Four of these carry a 5 mm motor plate over a robot arm's cast frame, so 3,200 are needed a year. Heights are from the 16 mm round cast seats, each with an M6 thread 12 mm deep: the frame's floor is at −12 mm, and the motor's belt runs at +113.5 mm on a pulley that reaches 6.5 mm below that level. The 1.4 kg motor hangs 110 mm below the plate's underside; the plate is held through 5 mm slots by M4 screws and slides to tension the belt, when a screw 13 mm under the plate pushes on one of the four with about 180 N.

The length is caught between two neighbours. At 100 mm the motor ends 2 mm above the floor, and the plate's upper face, at 105 mm, stays 2 mm below the pulley.

The post is turned from 12 mm hexagon bar, so it can be tightened with a spanner and needs no milling. Its corners measure 13.9 mm and stay on the 16 mm seat. While the plate is loose one post takes the full 180 N at 87 mm: 180 × 87 / 180 mm³ = 87 MPa at the hexagon's foot, and it bends about 0.15 mm. That is 16 N m at the seat, where about 5 kN of preload in the stud holds 5 × 6 = 30 N m before the post tips. Once the plate is tight, all four share the pull.

Below is an M6 stud 10 mm long. A 2 mm relief of 4.6 mm diameter under the hexagon lets the face seat flat. Above is an M4 thread 10 mm deep. The free-cutting steel is chosen for the lathe and blackened against rust.

The model, in OpenSCAD:

```openscad
// J3 post.

$fn = 96;
eps = 0.01;

PITCH_4 = 0.7;
PITCH_6 = 1;
POST_AF = 12;
POST_STUD = 10;
POST_THREAD = 10;
POST_NECK = 4.6;

length = 100;
relief = 2 * PITCH_6;

function lean(length, angle) = length * tan(angle);

function drill_depth(thread, pitch) = thread + 3 * pitch;

// A blind tapped hole, down from z = 0, with its tap drill's run-on and point.
module tapped(d, thread, pitch) {
    r = (d - pitch) / 2;
    deep = drill_depth(thread, pitch);
    rotate_extrude()
        polygon([
            [0, eps], [d / 2, eps], [d / 2, -thread], [r, -thread],
            [r, -deep], [0, -deep - lean(r, 20)]
        ]);
}

module hexagon(across_flats) {
    circle(r = across_flats / 2 / cos(30), $fn = 6);
}

module stud() {
    rotate_extrude()
        polygon([
            [0, eps], [POST_NECK / 2, eps], [POST_NECK / 2, -relief], [3, -relief],
            [3, 0.7 - POST_STUD], [2.3, -POST_STUD], [0, -POST_STUD]
        ]);
}

difference() {
    union() {
        linear_extrude(length) hexagon(POST_AF);
        stud();
    }
    translate([0, 0, length]) tapped(4, POST_THREAD, PITCH_4);
}
```
